Please design the lid over the electronics bay of a tracked robot's hull. The bay's opening is 784 × 480 mm. Take its centre as datum, x along the length.

- The deck has M6 threads at y ±256, x −410, −246, −82, 82, 246 and 410, and at x ±410, y ±85. Foam 3 mm thick goes under the lid, with 2 mm spacers at the screws. The two screws at x 82 also hold the foot of a water pipe's stand, which lies across the lid.
- Cable plugs stand in two rows, y ±130, seven a row, 40 mm apart from x −270 to −30. All are M16 × 1.5 bulkhead sockets except the charger's at (−70, −130), which is M20 × 1.5. An M20 × 1.5 breather goes at (10, 130).

The fittings go in from above with the lid screwed down, so nobody can hold a nut underneath. Hot air cooled by spray can leave 1 kPa of suction. The bay must stay dry. We make 60 a year.

Every fitting must be held by the lid itself, so its thickness comes from the threads: 4 mm gives an M16 × 1.5 socket between two and three turns, enough for a part that is sealed and not loaded.

The same 4 mm has to stay flat on the foam. Under 1 kPa the plate sinks about 1.4 mm in the middle of the 512 mm between its long rows of screws, and the edges stay on their spacers.

I choose 5052 aluminium sheet. It weighs 5 kg where steel would weigh over 14, and needs no paint in the threads. The outline is 850 × 542 mm with 12 mm corners, which covers the foam and leaves 15 mm outside the screws. Outline and holes are laser-cut in one go: sixteen of 6.6 mm for the M6 screws, then thirteen tapped M16 and two tapped M20.

CAD program (build123d, mm):

```python
"""Lid, with its underside at z 0. The centre of the bay's opening is at x 170, y 0."""

from functools import cache
from build123d import *

SIDES = (-1, 1)
HATCH_X, HATCH_Y, LID_T = (-222, 562), 240, 4
LID_SCREWS = [(-240 + 164 * i, s * 256) for i in range(6) for s in SIDES] + [(x, s * 85) for x in (-240, 580) for s in SIDES]
SKIN = 2
SWIVEL_R = 60
WHEEL_ROOM = 104
CLEAR = {3: 3.4, 4: 4.5, 5: 5.5, 6: 6.6, 8: 9, 10: 11, 12: 13.5}
CUT = Mode.SUBTRACT


def through(d, reach=30):
    Cylinder(d / 2, 2 * reach, mode=CUT)


LID_SOCKETS = {name: (140 - 40 * i, s * 130) for s, names in ((-1, ("left antenna", "charger", "position", "camera", "gas sensor", "monitor", "left lamp")),
                                                               (1, ("right antenna", "stop", "power", "spray valve", "pressure", "speaker", "right lamp"))) for i, name in enumerate(names)}
LID_BREATHER = (180, 130)  # the sealed hull and its battery breathe here
LID_X, LID_Y = (HATCH_X[0] - 33, HATCH_X[1] + 33), HATCH_Y + 31


def lid_connector(name):
    return "Charge connector" if name == "charger" else "Antenna connector" if name.endswith("antenna") else "Lid connector"


@cache
def make_lid():
    with BuildPart() as lid:
        with BuildSketch():
            with Locations((sum(LID_X) / 2, 0)):
                RectangleRounded(LID_X[1] - LID_X[0], 2 * LID_Y, 12)
        extrude(amount=LID_T)
        with Locations(*LID_SCREWS):
            through(CLEAR[6])
        for name, place in LID_SOCKETS.items():
            with Locations(place):
                through(FITTINGS[lid_connector(name)][1][0])
        with Locations(LID_BREATHER):
            through(FITTINGS["Hull breather"][1][0])
    return lid.part


FITTINGS = {
    "Antenna": (-14, (16, 0), (20, 6), *[(13 if k % 2 else 16, 10 + 4 * k) for k in range(13)], (15, 62), (12, 78), (4, 445), (9, 485), (3, 848)),
    "Position antenna": (-14, (16, 0), (40, 6), (40, 24, 15)),
    "Gas sensor": (-35, (22, 0), (44, 4), (44, 34, 8)),
    "Stop button": (-45, (21, -14), (22, 0), (30, 8), (20, 18), (40, 26), (40, 28, 32)),
    "Power switch": (-45, (21, -14), (22, 0), (30, 10), (26, 24)),
    "Home sensor": (WHEEL_ROOM / 2 - SWIVEL_R, (8, 0), (12, 4), (8, 22)),
    "Grease nipple": (-6, (8, 0), (10, 5), (5, 9), (6.5, 12)),
    "Roof plug": (-4.5, (15.6, 17, -SKIN), (15.8, 0), (20, 18, 1)),
    "Drain valve": (-10, (12, 0), (18, 22), (10, 28)),
    "Pressure transmitter": (-10, (12, 0), (24, 10), (22, 52), (15, 70)),
    "Drain cock": (-7, (10, 0), (16, 8), (20, 26), (20, 13, 30), (13, 40), (9, 44)),
    "Breather": (-8, (12, 0), (19, 6), (15, 12), (20, 34), (15, 46), (15, 10, 50)),
    "Lead coupler": (-8, (6, 0), (22, 10), (17, 14), (20, 24), (20, 12, 30)),
    "Home magnet": (0, (4, 5)),
    "Dowel": (0, (4.8, 6, 0.6), (6, 15.4), (6, 4.8, 16)),
    "Spray nozzle": (-20, (12, -7), (16, -SKIN), (10, 12), (8, 19)),
    "Charging socket": (-30, (21, -14), (22, 0), (30, 6), (26, 16)),
    "Lid connector": (-14, (16, 0), (22, 4), (16, 8), (22, 22), (18, 40), (18, 11, 50)),
    "Antenna connector": (-14, (16, 0), (22, 4), (16, 10), (20, 26), (13, 40), (13, 7, 50)),
    "Charge connector": (-14, (20, 0), (28, 4), (20, 8), (28, 22), (24, 40), (24, 15, 50)),
    "Hull breather": (-14, (20, 0), (28, 5), (22, 8), (26, 14), (26, 20, 16)),
    "Flameproof gland": (-9, (20, 0), (32, 12), (26, 26), (32, 44), (28, 18, 60)),
}

result = make_lid()
```
